- On/off control under a sealed pool robot. It carries a magnet past a reed switch inside the housing, so nothing passes through the wall.
- Datum: the housing's flat bottom, at the pivot.
- Pivot: a 6 mm stub, 3.7 mm long, with a 9 mm washer screwed to its end. An O-ring of 6 x 1.5 mm lies against the washer as a brake and needs a 1.2 mm gap.
- Stop: a 4.5 mm peg, 2.5 mm long, 15.5 mm from the pivot. Travel is a quarter turn, clockwise to ON as seen from below.
- Magnet: 8 x 5 mm, running on an 11 mm radius and opposite the peg at ON, as near the housing as possible and sealed from water.
- Room: the next fitting is 24 mm from the pivot, and the pool floor 22 mm below.
- Turned with wet fingers. One per robot, 50,000 a year.

A disc 34 mm across reaches both peg and magnet and stays clear of the next fitting. It is 2.5 mm thick, which leaves the O-ring exactly its 1.2 mm under the washer, squeezed by a fifth. That drag holds the setting.

The peg runs in a notch open to the rim. The notch spans 107°, a quarter turn plus the peg's own width, so its ends are the stops.

The magnet's pocket opens toward the housing, and the magnet lies 0.4 mm below the face under a skin of epoxy. Below it, 1.5 mm of plastic closes the boss.

Two ribs, 2.6 mm thick at the tip and 6.5 mm high, give wet fingers a grip. They start beyond the washer and end 13 mm above the pool's floor. The piece is ABS, parted on its flat face, and needs no slide.

The model, in CadQuery:

```python
"""Switch knob. Origin on the pod's bottom. A quarter turn carries its magnet under the reed switch."""

import math
import cadquery as cq

DRAFT = 1
RIB_DRAFT = 0.6
PLAY = 0.3  # between mouldings that move or slip together
GLUE_GAP = 0.1  # round a pin or magnet that is sealed in with epoxy
WASHER_D = 9
KNOB_D = 34
KNOB_T = 2.5
KNOB_H = 9
KNOB_PIVOT_D = 6
KNOB_TURN = 90
KNOB_PEG_R = 15.5
KNOB_PEG_D = 4.5
MAGNET_D, MAGNET_H, MAGNET_R, MAGNET_COVER = 8, 5, 11, 0.4  # 4 mT along the reed switch at ON, and none at OFF


def tan(degrees):
    return math.tan(math.radians(degrees))


def rod(diameter, root, tip, draft, at):
    """A round boss or hole with that diameter at its tip, and wider by the draft at its root."""
    height = root - tip
    cone = cq.Solid.makeCone(
        diameter / 2 + height * tan(draft), diameter / 2, height,
        pnt=cq.Vector(*at, root), dir=cq.Vector(0, 0, -1),
    )
    return cq.Workplane(obj=cone)


def rib(start, end, thickness, root, tip, draft=RIB_DRAFT):
    """A rib along X, with that thickness at its tip."""
    height = root - tip
    grow = 2 * height * tan(draft)
    return (
        cq.Workplane(cq.Plane(origin=((start + end) / 2, 0, root), xDir=(1, 0, 0), normal=(0, 0, -1)))
        .rect(end - start + grow, thickness + grow)
        .extrude(height, taper=draft)
    )


radius, peg = KNOB_D / 2, math.degrees(math.asin(KNOB_PEG_D / 2 / KNOB_PEG_R))

knob = cq.Workplane("XY").circle(radius).circle((KNOB_PIVOT_D + PLAY) / 2).extrude(-KNOB_T)

grip = rib(WASHER_D / 2 + 1.2, radius - 0.5, 2.6, -KNOB_T, -KNOB_H, DRAFT)  # the grip
for angle in (30, 210):
    knob = knob.union(grip.rotate((0, 0, 0), (0, 0, 1), angle))

knob = knob.union(rod(MAGNET_D + 3, -KNOB_T, -MAGNET_COVER - MAGNET_H - 1.5, DRAFT, at=(0, MAGNET_R)))
knob = knob.cut(rod(MAGNET_D + GLUE_GAP, 0, -MAGNET_COVER - MAGNET_H, RIB_DRAFT, at=(0, MAGNET_R)))

# the notch in which the pod's peg runs
notch_r = KNOB_PEG_R - KNOB_PEG_D / 2 - PLAY
span = KNOB_TURN + 2 * peg
notch = (
    cq.Workplane("XZ")
    .polyline([(notch_r, 0), (radius + 1, 0), (radius + 1, -KNOB_T), (notch_r, -KNOB_T)])
    .close()
    .revolve(span, (0, 0), (0, 1))
    .rotate((0, 0, 0), (0, 0, 1), -KNOB_TURN / 2 - span / 2)
)
knob = knob.cut(notch)

result = knob
```
